A camera must sit beside a robot's wrist and keep its aim when the arm is knocked or someone lifts it by the camera's housing, which I put at 200 N on the outer end, 107 mm from the wrist's axis. The wrist is a cylinder of 43 mm radius with M4 threads at heights of −19 and −42 mm, counted from its upper end, and a 13 mm wire hole midway. The camera, a 29 mm square block, hangs at 75 mm from the axis with its top at −53 mm, on two M3 screws at 8 mm outward and 10 mm to one side of its centre and the opposite; two M3 posts for a lamp board and the lower shell stand 25 mm to either side. Two plastic shells, 76 mm wide outside and 68 mm (upper) and 71 mm (lower) inside, meet at −51 mm and enclose it all, and the upper one needs two M2 screws near the wrist; 500 a year.

Every joint between camera and wrist is a place where the aim can shift, so I make neck and shelf in one piece. At this volume it is milled from a 6061-T6 block in three set-ups, or two on a five-axis mill, with no mould to pay for.

The neck is 34 mm wide and 41 mm high, and its end is cut to the wrist's 43 mm radius so that it can't rock. Pushed up by 200 N at 64 mm from the wrist, it pulls the lower screw with 12,800 × 30 / (30² + 7²) = 405 N, which an M4 holds easily. The wire hole runs between the two screws.

The shelf is 4 mm thick and 67 mm wide. Its rounded outline centres the upper shell, and it carries the camera and posts directly, so the plastic never holds the camera. Two holes pass the leads down to the camera and the lamps. The M2 threads for the upper shell sit in the neck's top.

The model, in CadQuery:

```python
"""Pod frame. The neck between the wrist and the camera's housing, with the shelf that carries the camera and centres the upper shell."""

from math import radians, tan
import cadquery as cq

PITCH = {2: 0.4}
CLEAR = {3: 3.4, 4: 4.5}
END_BODY = 86
END_ROOM = 66
CUP_ROWS = ((-51, 46, 107, 38, 22), (-80, 46.8, 105.8, 36.5, 21), (-114.6, 48, 102, 33.5, 19))
POD_SEAM = CUP_ROWS[0][0]
CHEEK_Y = 35.8
CHEEK_WALL = 2.6
NECK_WIDTH, NECK_TOP, NECK_EDGE, NECK_END, NECK_BORE, NECK_SCREWS_Z = 34, -12, 6, 62, 13, (-19, -42)
NECK_BORE_Z = sum(NECK_SCREWS_Z) / 2
DOME_SCREWS = [(57, 9), (57, -9)]
SHELF = 4
CAMERA_X = 75
SHELF_HOLE, CAMERA_HOLE, CAMERA_LEAD_X = 10, 13, CAMERA_X + 4
SHELF_Z = POD_SEAM - SHELF / 2
POD_POSTS = [(CAMERA_X, 25), (CAMERA_X, -25)]
CAMERA_SCREWS = [(CAMERA_X + 8, 10), (CAMERA_X - 8, -10)]
LAMP_LEAD_X = 93.5


def tap_drill(d, depth):
    """Diameter and depth of the hole that is drilled for a thread."""
    pitch = PITCH[d]
    return d - pitch, depth + min(3 * pitch, 2.1)


def tapped_hole(d, depth):
    """A blind threaded hole, down from the origin, with its drill point."""
    core, drill_depth = tap_drill(d, depth)
    point = core / 2 / tan(radians(59))
    return (
        cq.Workplane("XZ")
        .polyline([(0, 0), (d / 2, 0), (d / 2, -depth), (core / 2, -depth),
                   (core / 2, -drill_depth), (0, -drill_depth - point)])
        .close()
        .revolve(360, (0, 0), (0, 1))
    )


def shelf_outline():
    x0, x1, half = END_ROOM / 2, CUP_ROWS[0][2] - 3, CHEEK_Y - CHEEK_WALL + 0.4
    side = [(x0, NECK_WIDTH / 2), (NECK_END + 6, NECK_WIDTH / 2), (NECK_END + 6, half), (x1, half)]
    return [(x, -y) for x, y in side] + side[::-1]


neck = (
    cq.Workplane("XY", origin=(0, 0, SHELF_Z))
    .box(NECK_END, NECK_WIDTH, NECK_TOP - SHELF_Z, centered=(False, True, False))
    .edges("|X and >Z").fillet(NECK_EDGE)
    .copyWorkplane(cq.Workplane("YZ", origin=(NECK_END, 0, 0)))
    .pushPoints([(0, z) for z in NECK_SCREWS_Z]).hole(CLEAR[4])
    .copyWorkplane(cq.Workplane("YZ", origin=(NECK_END, 0, 0)))
    .pushPoints([(0, NECK_BORE_Z)]).hole(NECK_BORE)
)
for x, y in DOME_SCREWS:
    neck = neck.cut(tapped_hole(2, 5).translate((x, y, NECK_TOP)))

shelf_top = cq.Workplane("XY", origin=(0, 0, SHELF_Z + SHELF))
shelf = (
    cq.Workplane("XY", origin=(0, 0, SHELF_Z))
    .polyline(shelf_outline()).close().extrude(SHELF)
    .edges("|Z and >X").fillet(20)
    .edges("|Z")
    .filter(lambda e: NECK_END < e.Center().x < NECK_END + 7 and abs(e.Center().y) < NECK_WIDTH / 2 + 1)
    .fillet(5.5)
    .edges("|Z")
    .filter(lambda e: NECK_END < e.Center().x < NECK_END + 7 and abs(e.Center().y) > CHEEK_Y - CHEEK_WALL)
    .fillet(2)
    .copyWorkplane(shelf_top).pushPoints(POD_POSTS).hole(3)
    .copyWorkplane(shelf_top).pushPoints(CAMERA_SCREWS).hole(CLEAR[3])
    .copyWorkplane(shelf_top).pushPoints([(CAMERA_LEAD_X, 0)]).hole(CAMERA_HOLE)
    .copyWorkplane(shelf_top).pushPoints([(LAMP_LEAD_X, 0)]).hole(SHELF_HOLE)
)

body = cq.Workplane("XY", origin=(0, 0, SHELF_Z)).circle(END_BODY / 2).extrude(-SHELF_Z)

result = neck.union(shelf).cut(body)
```
